- Shuts an 88 mm exhaust bore and carries a relief valve that opens at 3.1 bar.
- Datum: the shaft's axis at the bore's centre; u runs across the shaft, v up along it.
- The 17.5 mm shaft has a 4.8 mm slot and M6 screws at v = ±23. It is held axially at v = +48 and grows downward from there.
- When shut, the bore's axis leans 15 degrees from the disc's normal, toward −u on the relief side.
- A 28 mm cover plate sits at u = 26.5, v = 3.5, pressed down with 117 N. Three M4 screws with 4.5 mm of thread guide it, 15.5 mm from its centre at 80, 215 and 305 degrees from u toward v.
- Proof pressure 5.1 bar. The disc may be 450 K hotter than the iron housing and must not jam. Idle flow may pass the rim.
- 1,500 a year.

Heat decides the rim. From the shaft's fixed shoulder to the lower edge is 91.5 mm, which grows about 0.45 mm over 450 K. The rim is therefore 87.3 mm across and set 0.15 mm high: cold, the gap is 0.2 mm at the top, 0.35 mm at the sides and 0.5 mm at the bottom. The rim is a cylinder leaned by 15 degrees, so it follows the bore when shut.

430 stainless resists the gas and grows little more than iron. At 4.7 mm the plate fits the slot and holds the full thread of the guide screws. Bending beside the shaft is about 60 MPa at proof pressure.

The relief hole is 22 mm: 380 mm² at 3.1 bar balances 117 N, and the cover keeps a 3 mm land. Holes of 6.2 mm sit close on the M6 screws, but still let the disc sit 0.1 mm low. Hot, only 0.05 mm is left at the bottom, so a low disc could bind in the bore. The screws must therefore be tightened with the disc shut, the shaft held up against its shoulder and the disc's lower edge resting on two 0.5 mm wires, laid along the bore close on each side of the shaft.

The blank is laser cut, its faces ground, its rim machined and its holes drilled and tapped.

CAD program (OpenSCAD, mm):

```openscad
// Disc. Its rim is a cylinder that leans by SLANT, so it follows the bore when shut; ferritic steel grows little more than the iron.

$fn = 96;

BORE = 88;
SWING = 75;
SLANT = 90 - SWING;
DISC_T = 4.7;
DISC_SCREWS = [-23, 23];
RIM_GAP = 0.35;
RIM_RISE = 0.15;  // the rim sits high, since shaft and disc grow downward from the upper shoulder
DISC_HOLE = 6.2;
VENT = [26.5, 3.5];
VENT_D = 22;
GUIDE_R = 15.5;
GUIDE_ANGLES = [80, 215, 305];
GUIDE_THREAD = 4;
eps = 0.01;

function polar(r, angle) = [r * cos(angle), r * sin(angle)];

GUIDES = [for (a = GUIDE_ANGLES) VENT + polar(GUIDE_R, a)];

module hole(at, d) {
    translate(at)
        cylinder(h = DISC_T + 2 * eps, d = d, center = true);
}

difference() {
    intersection() {
        translate([0, RIM_RISE, 0])
            rotate([0, -SLANT, 0])
                cylinder(h = BORE, r = BORE / 2 - RIM_GAP, center = true, $fn = 360);
        cube([2 * BORE, 2 * BORE, DISC_T], center = true);
    }
    hole(VENT, VENT_D);
    for (p = GUIDES)
        hole(p, GUIDE_THREAD);
    for (y = DISC_SCREWS)
        hole([0, y], DISC_HOLE);
}
```
